Please design the outlet of a pulse-jet fogger carried by a drone. Exhaust and oil fog at about 550 °C blow into it from a tailpipe, and it must use that jet to draw cooling air along the outside of the pipe.

Datum is the front face of a 0.5 mm stainless steel support, on the pipe's axis. The tailpipe is 14 mm outside and ends 31.4 mm ahead of that face when cold; hot, it grows 6.5 mm further. Cooling air comes through the support inside a 35 mm circle. Three sheet tabs stick out 3.5 mm from the support, with their outsides 18.3 mm from the axis.

The fog leaves through a 20.5 mm hole in an end plate whose outer face is 84.5 mm ahead. The support alone carries the nozzle. Quantity: 50 a year.

The jet draws air only if both enter a common throat, so the nozzle is a funnel with the pipe's end inside its taper. The bore starts at 38.4 mm, clear of the tabs, and stays straight for 5 mm. It then narrows to 18.5 mm at 45 mm from the support.

Cold, the pipe ends with about 5.6 mm of radial gap. Hot, it still has 4 mm, and stops 7 mm short of the throat. The throat runs on for 39.5 mm, where air and fog mix.

I turn it from stainless steel 304 bar, the outside first while the bar is solid, with walls of about 0.8 mm. The 40 mm base gives a round seam for welding to the support. The 20 mm front end passes the end plate with 0.25 mm all round and finishes flush.

CAD program (CadQuery, mm):

```python
"""Fog nozzle. The tailpipe ends in its taper, and grows 6.5 toward the throat when hot."""

import cadquery as cq

DUCT_FRONT = -450
SUPPORT_YS = (12, -365)
SUPPORT_T = 0.5
NOZZLE_Y = SUPPORT_YS[1] - SUPPORT_T
NOZZLE_D, NOZZLE_BORE, NOZZLE_BASE_D, NOZZLE_TAPER, NOZZLE_L = 20, 18.5, 40, (5, 45), NOZZLE_Y - DUCT_FRONT
NOZZLE_OUTSIDE = [(NOZZLE_D / 2 - 0.3, NOZZLE_L), (NOZZLE_D / 2, NOZZLE_L - 1), (NOZZLE_D / 2, NOZZLE_TAPER[1]), (NOZZLE_BASE_D / 2, NOZZLE_TAPER[0]), (NOZZLE_BASE_D / 2, 0)]
NOZZLE_INSIDE = [(NOZZLE_BORE / 2, NOZZLE_L), (NOZZLE_BORE / 2, NOZZLE_TAPER[1]), (19.2, NOZZLE_TAPER[0]), (19.2, 0)]

result = (
    cq.Workplane("XZ")
    .polyline(NOZZLE_INSIDE + NOZZLE_OUTSIDE[::-1])
    .close()
    .revolve(360, (0, 0), (0, 1))
)
```
